- Brings the supply current into a reactor's foil coil at its inner end, and offers a flat seat for an M12 cable lug.
- Datum: the coil's lower end and its limb's axis.
- The foil spans from 7 to 167 mm above the coil's lower end. Its inner face is 60.5 mm in front of the axis, and the bar is joined to it there.
- The lug's bolt is 108 mm in front of the axis, below the coil, with its axis vertical.
- The earthed foot's top edge is 17 mm below the coil's end and 43.5 mm in front of the axis. Keep 5.5 mm clear.
- 500 A continuous at up to 180 °C, and 10 kA for 1 s.
- 200 N sideways at the lug in a fault. The lug bolt is tightened to 40 N m.
- 1,800 a year.

Flat copper bar, 40 x 5 mm, carries 500 A at 2.5 A/mm² and gives the lug a wide seat. It is cut, punched, bent once and deburred, and stays bare for the joints.

The upright leg reaches 167 mm above the coil's end, so the joint spans the whole foil and current enters it evenly. Edges rounded to 1 mm spare the foil that is wound over them.

The bend has an inside radius of 5 mm, one thickness. The tab's upper face is then 5 mm below the coil, and the bar clears the foot by about 18 mm. A 13.5 mm hole sits 20 mm from the tip, well clear of the bend.

The 200 N side load acts 50 mm in front of the leg and twists it with 10 N m, or about 33 MPa. Tightening is harder on it: 40 N m with the nut unheld twists the leg to about 130 MPa, near the shear yield of half-hard copper. The fitter must hold the nut with a second spanner.

The model, in build123d:

```python
"""Start bar. The origin is level with the coil's lower end, in the middle of the leg's thickness, 58 mm in front of the limb's axis; front is -Y, up is +Z."""

from build123d import *

STACK = 75
TIE_T = 3
TIE_Y = STACK / 2 + TIE_T
COIL_H = 174
FOIL_W = 160
MARGIN = (COIL_H - FOIL_W) / 2  # creepage beside the foil
WEDGE_T = 3
FORMER_WALL = 2
DUCT_W = 10
BAR_W, BAR_T = 40, 5  # half-hard copper
BAR_EDGE = 1
BAR_BEND = 7.5  # at the centre line
BAR_LEG = MARGIN + FOIL_W  # across the whole foil
TAB_Y = 128  # the tip, from the limb's axis
TAB_HOLE, TAB_END = 13.5, 20
FORMER_FRONT = TIE_Y + WEDGE_T + FORMER_WALL
EYE_FRONT = FORMER_FRONT + DUCT_W + BAR_T
START_Y = EYE_FRONT - BAR_T / 2
reach = TAB_Y - START_Y

with BuildPart() as bar:
    with BuildLine(Plane.YZ):
        FilletPolyline((0, BAR_LEG), (0, -BAR_BEND), (-reach, -BAR_BEND), radius=BAR_BEND)
    with BuildSketch(Plane.XY.offset(BAR_LEG)):
        RectangleRounded(BAR_W, BAR_T, BAR_EDGE)
    sweep()
    with Locations((0, TAB_END - reach)):
        Hole(TAB_HOLE / 2)

result = bar.part
```
